Design the piece that takes 40 mm balls from the end of a spiral track and drops them through a server's deck. Datum: deck surface z = 0, x and y from the housing's axis, front toward -y.

Interfaces:
- Deck inlet at (0, -24.5): bore 42.6 mm, with a collar 44.8 mm outside and 4 mm high.
- Deck socket at (31.1, -15.1): 4.8 mm wide, 1.2 mm deep, with a 2.5 mm through hole.
- Track axis at (0, 19.5), round a column of 19.3 mm radius. The track ends 30 degrees toward the front from +x, with its rim at z = 36. Its trough has a 23.5 mm inner radius, centred 46.5 mm from the axis and 2.9 mm above the rim, and falls 77 mm a turn.
- A gate finger 5.2 mm wide stands in the inlet's rear edge, up to z = 6.3, and swings forward.

Balls measure 39.5 to 40.6 mm. Twelve queue behind, under 0.4 N in all. Indoor use, 50,000 pieces a year.

Balls arrive sideways and must leave straight down without a step to catch on. I join a chute and a funnel in one ABS moulding. The chute continues the track's trough and fall, and narrows from 23.5 to 21.1 mm radius as it runs into the funnel. The funnel tapers from 24.2 mm radius at the rim to 21.4 mm above the collar, in line with the deck's bore.

The foot fits over the collar with 0.1 mm of play all round, which centres the cup. A 4.6 mm boss under the chute drops into the deck's socket, stops the cup from turning and takes one screw from below. The gate's finger gets a notch 9 mm wide in the rear wall, reaching 7.5 mm above the deck.

A 1.6 mm lip stiffens the open rim and gives the mould its parting line. Funnel and chute both widen upward, so one core forms the whole ball path.

CAD program (FreeCAD, mm):

```python
"""Inlet cup. The deck's surface lies at z = 134 here, and azimuths count from the front toward +x."""

import math
import FreeCAD as App
import Part
from FreeCAD import Vector

DRAFT = 0.6  # degrees, on inner walls, ribs and posts
TAPER = math.tan(math.radians(DRAFT))
WALL = 1.8
HEEL_R = 79
DECK_Z = 134
COLUMN_Y, COLUMN_R = 19.5, 19.3
SECTION_H = 38.5
PITCH = 2 * SECTION_H
FIRST_JOINT = 60  # azimuth at which the cup hands over to the lowest section
RIM_Z = 170  # height of the trough's rim there, and of the cup's rim
TROUGH_AT, TROUGH_R, TROUGH_RISE = 46.5, 23.5, 2.9  # centre, inner radius, and the centre's height over the rim
TROUGH_WALL, LIP_R, LIP_H = 2.1, 73.3, 1.6
JOINT_GAP = 0.25  # degrees between two troughs
INLET_Y = -24.5
INLET_R = 21.3
COLLAR_R = 22.5
COLLAR_H = 4
CUP_FOOT_R, CUP_TOP_R, CUP_TOP, CUP_RIB_AT = 23.9, 26, (-0.8, -26), 14
CUP_BOSS_AT, CUP_BOSS_R, CUP_BOSS_SUNK = 42, 2.3, 1.2  # azimuth of the boss under the chute that clocks the cup and takes its screw
UPPER_FINGER = (-3.7, 139.5)
BLADE_T = 1.6
NOTCH_W, NOTCH_Y, NOTCH_TOP = 9, -1.5, UPPER_FINGER[1] + 2  # the blade's room in the inlet's rear wall
SMALL = (2.2, 1.8, 2.5)


def sin(angle):
    return math.sin(math.radians(angle))


def cos(angle):
    return math.cos(math.radians(angle))


def polar(radius, angle, centre=(0, 0)):
    return centre[0] + radius * cos(angle), centre[1] + radius * sin(angle)


def rim(azimuth):
    """Height of the trough's rim."""
    return RIM_Z + PITCH * (azimuth - FIRST_JOINT) / 360


CUP_BOSS = polar(TROUGH_AT, CUP_BOSS_AT - 90, (0, COLUMN_Y))


def turned(*points):
    """A solid of revolution about z through points (r, z)."""
    profile = [Vector(r, 0, z) for r, z in points]
    face = Part.Face(Part.makePolygon(profile + profile[:1]))
    return face.revolve(Vector(0, 0, 0), Vector(0, 0, 1), 360)


def rectangle(x0, x1, y0, y1, z):
    """A closed wire at height z."""
    return Part.makePolygon([Vector(x, y, z) for x, y in ((x0, y0), (x1, y0), (x1, y1), (x0, y1), (x0, y0))])


def drafted(x0, x1, y0, y1, z0, z1):
    """A prism on a rectangle, which narrows from z0 to z1."""
    inset = TAPER * abs(z1 - z0)
    return Part.makeLoft([
        rectangle(x0, x1, y0, y1, z0),
        rectangle(x0 + inset, x1 - inset, y0 + inset, y1 - inset, z1),
    ], True, True)


def block(x0, x1, y0, y1, z0, z1):
    return Part.makeBox(x1 - x0, y1 - y0, z1 - z0, Vector(x0, y0, z0))


def peg(radius, tip, root, chamfer):
    """A drafted post of that radius at its tip."""
    return turned((0, tip), (radius - chamfer, tip), (radius, tip + chamfer), (radius + TAPER * (root - tip), root), (0, root))


def bore(diameter, mouth, bottom, lead_in=0.3):
    """A drafted hole with a lead-in at its mouth."""
    r, depth = diameter / 2, bottom - mouth - lead_in
    return turned((0, mouth), (r + lead_in, mouth), (r, mouth + lead_in), (r - TAPER * depth, bottom), (0, bottom))


def pilot(screw, mouth, bottom):
    """The drafted hole in which a screw forms its thread."""
    return bore(screw[1], mouth, bottom, 0.2)


def finger_notch(z0, z1):
    """Room for the gate's upper finger at the rear of the inlet"""
    return drafted(-NOTCH_W / 2, NOTCH_W / 2, UPPER_FINGER[0] - BLADE_T, NOTCH_Y, z0, z1)


def trough_point(radius, angle):
    """Radius and height over the rim of a point on the trough's arc; 0 is its bottom."""
    return TROUGH_AT + radius * sin(angle), TROUGH_RISE - radius * cos(angle)


def trough_at(radius, z, side=1):
    return TROUGH_AT + side * math.sqrt(radius**2 - (TROUGH_RISE - z) ** 2), z


def chute(radius, past=0.0):
    """The last length of the spiral as a solid U of that radius, which narrows into the cup."""
    sections = []
    for azimuth, inset in ((0, 2.4), (15, 1), (30, 0.2), (45, 0), (FIRST_JOINT - JOINT_GAP + past, 0)):
        r = radius - inset
        left, right, flare = trough_at(r, 0, -1), trough_at(r, 0), 20 * math.tan(math.radians(3))
        outline = (left, trough_point(r, 0), right, (right[0] + flare, 20), (left[0] - flare, 20))
        a, bottom, b, c, d = [Vector(x * sin(azimuth), COLUMN_Y - x * cos(azimuth), rim(azimuth) + z) for x, z in outline]
        sections.append(Part.Wire([Part.Arc(a, bottom, b).toShape()] + Part.makePolygon([b, c, d, a]).Edges))
    return Part.makeLoft(sections, True, False, False, 8)


def funnel(foot, top, z0=DECK_Z, z1=RIM_Z):
    """The cup's leaning cone, from radius foot at the deck to radius top at the rim."""
    seam = math.degrees(math.atan2(0.8, -0.6))
    sections = []
    for z in (z0, z1):
        k = (z - DECK_Z) / (RIM_Z - DECK_Z)
        middle = Vector(CUP_TOP[0] * k, INLET_Y + (CUP_TOP[1] - INLET_Y) * k, z)
        circle = Part.makeCircle(foot + (top - foot) * k, middle)
        sections.append(Part.Wire([circle.rotated(middle, Vector(0, 0, 1), seam)]))
    return Part.makeLoft(sections, True)


centre = (0, COLUMN_Y)
lip, way = LIP_R - math.dist(centre, CUP_TOP), math.degrees(math.atan2(CUP_TOP[1] - COLUMN_Y, CUP_TOP[0]))
end = FIRST_JOINT - JOINT_GAP - 90
lip_z = RIM_Z - LIP_H
below_lip = block(-HEEL_R, HEEL_R, -HEEL_R, HEEL_R, DECK_Z, lip_z)

trough = chute(TROUGH_R + TROUGH_WALL).common(below_lip)

# A boss under the chute stands in the deck and is screwed to it
floor = rim(CUP_BOSS_AT) + TROUGH_RISE - TROUGH_R - TROUGH_WALL
boss_at = Vector(*CUP_BOSS, 0)
trough = trough.fuse(peg(CUP_BOSS_R, DECK_Z - CUP_BOSS_SUNK, floor + 1.5, 0.3).translated(boss_at))
trough = trough.cut(pilot(SMALL, DECK_Z - CUP_BOSS_SUNK, floor).translated(boss_at))

# Lip around the cup and along the chute
start = Vector(*polar(LIP_R, end, centre), lip_z)
front, side, rear = [Vector(*polar(lip, way - turn, CUP_TOP), lip_z) for turn in (0, 90, 180)]
outline = Part.Wire([
    Part.Arc(start, Vector(*polar(LIP_R, end - 30, centre), lip_z), front).toShape(),
    Part.Arc(front, side, rear).toShape(),
] + Part.makePolygon([rear, Vector(*centre, lip_z), start]).Edges)
flange = Part.Face(outline).extrude(Vector(0, 0, LIP_H))
flange = flange.cut(Part.makeCylinder(COLUMN_R + 0.3, LIP_H + 2, Vector(*centre, lip_z - 1)))
trough = trough.fuse(flange).removeSplitter()

# Upright rib where the chute meets the cup
ends = []
for z in (DECK_Z - 1, RIM_Z - 1):
    k = (z - DECK_Z) / (RIM_Z - 1 - DECK_Z)
    reach, half = 68.5 + (LIP_R - 0.5 - 68.5) * k, 1.3 + (1.8 - 1.3) * k
    ends.append(rectangle(58, reach, -half, half, z))
rib = Part.makeLoft(ends, True, True)
rib.Placement = App.Placement(Vector(*centre, 0), App.Rotation(Vector(0, 0, 1), CUP_RIB_AT - 90))
cup = funnel(CUP_FOOT_R, CUP_TOP_R, DECK_Z - 1, RIM_Z + 1).fuse(rib).common(below_lip)

part = cup.fuse(trough)
part = part.cut(funnel(INLET_R - 0.3, CUP_TOP_R - WALL, DECK_Z + COLLAR_H - 1, RIM_Z + 1))
part = part.cut(chute(TROUGH_R, 1))

# Seat for the deck's collar, which runs on upward behind the gate's finger
seat = bore(2 * COLLAR_R, DECK_Z, NOTCH_TOP).translated(Vector(0, INLET_Y, 0))
room = block(-HEEL_R, HEEL_R, -HEEL_R, HEEL_R, DECK_Z, DECK_Z + COLLAR_H + 0.1).fuse(finger_notch(DECK_Z, NOTCH_TOP)).removeSplitter()
part = part.cut(seat.common(room))

result = part
Part.show(result)
```
